On a drone's landing gear a crossbar ties two legs together, and the tubes must not be welded or notched. Design one shell of the clamp that joins bar and leg; a second shell closes on it from the opposite side.

Datum: the point where the tubes' axes cross. The bar lies along x, has 25 mm outside diameter and begins 19 mm from the datum. The leg is 32 mm thick and leans 7.7° from square to the bar, toward it at its upper end. Both axes lie in the plane z = 0, and your shell covers the minus z side. The leg has a 5 mm hole along z at the datum, the bar a 4.5 mm hole along z at x = 50.

A hard landing pulls about 250 N along the bar. Front bars also carry some radars. There is mud, spray and washing. 1,600 a year.

Two round seats at an odd angle are costly to mill but free in a mould, so this shell is PA6-GF30, with 3 mm walls round both tubes.

It grips the leg over 61.5 mm and reaches 62 mm along the bar, past the bar's hole. M4 bolts go through the existing holes and clamp both shells. They also lock the joint: the 250 N pull is taken by the bolts' shanks and does not depend on friction.

The shell stops 0.5 mm short of the middle plane. With the same gap on its partner, the shells press on the tubes before they can meet each other.

The bosses for the bolts end 19.5 mm from the middle plane, just above the leg's wall, and give heads and nuts a flat seat. A 3 mm thick web fills the corners between leg and bar and stiffens the angle. Everything opens along z, with draft on bosses and web, so the tool needs no slides.

The part in CadQuery (millimetres):

```python
"""Left tee half."""

import math
import cadquery as cq

CLEAR = {3: 3.4, 4: 4.5, 5: 5.5, 6: 6.6, 8: 9}
LEG_D = 32
LEG_SPLAY = 9
LEG_RAKE = 31
BAR_D = 25
TEE_LEG = 32
TEE_BAR = 62
TEE_WALL = 3
TEE_GAP = 1
TEE_BOSS = 19
BAR_BOLT_AT = 50


def sin(degrees):
    return math.sin(math.radians(degrees))


def cos(degrees):
    return math.cos(math.radians(degrees))


def tan(degrees):
    return math.tan(math.radians(degrees))


TEE_LEAN = math.degrees(math.asin(cos(LEG_RAKE) * sin(LEG_SPLAY)))
TEE_UP = cq.Vector(sin(TEE_LEAN), cos(TEE_LEAN), 0)


def tee_skin(side):
    leg_r, bar_r = LEG_D / 2 + TEE_WALL, BAR_D / 2 + TEE_WALL
    leg = (
        cq.Workplane(cq.Plane((0, 0, 0), (cos(TEE_LEAN), -sin(TEE_LEAN), 0), (0, 0, 1)))
        .polyline([(0, -TEE_LEG), (leg_r, 1.5 - TEE_LEG), (leg_r, TEE_LEG - 1.5), (0, TEE_LEG)])
        .close()
        .revolve(360, (0, 0, 0), (0, 1, 0))
    )
    bar = cq.Workplane("YZ").circle(bar_r).extrude(TEE_BAR + 1)
    web = (
        cq.Workplane("XY")
        .polyline([(12, -29), (22, -29), (48, -14), (48, 14), (29, 26), (18, 26)])
        .close()
        .extrude(side * 3.5, taper=3)
    )
    boss = cq.Solid.makeCone(11 / 2, 10 / 2, TEE_BOSS + 0.5, cq.Vector(0, 0, 0), cq.Vector(0, 0, side))
    bosses = cq.Workplane("XY").pushPoints([(0, 0), (BAR_BOLT_AT, 0)]).eachpoint(lambda loc: boss.moved(loc))

    # One side of the gap, with the bar's end sloped by 2 degrees
    near, far = side * TEE_GAP / 2, side * 30
    room = (
        cq.Workplane("XZ")
        .polyline([
            (-40, near),
            (TEE_BAR - side * near * tan(2), near),
            (TEE_BAR - side * far * tan(2), far),
            (-40, far),
        ])
        .close()
        .extrude(50, both=True)
    )
    return leg.union(bar).union(web).union(bosses).intersect(room)


side = -1

leg_bore = cq.Workplane(cq.Plane((0, 0, 0), (0, 0, 1), TEE_UP)).circle(LEG_D / 2).extrude(40, both=True)
bar_bore = cq.Workplane("YZ").circle(BAR_D / 2).extrude(TEE_BAR + 5)
bolts = cq.Workplane("XY").pushPoints([(0, 0), (BAR_BOLT_AT, 0)]).circle(CLEAR[4] / 2).extrude(30, both=True)

result = tee_skin(side).cut(leg_bore).cut(bar_bore).cut(bolts)
```
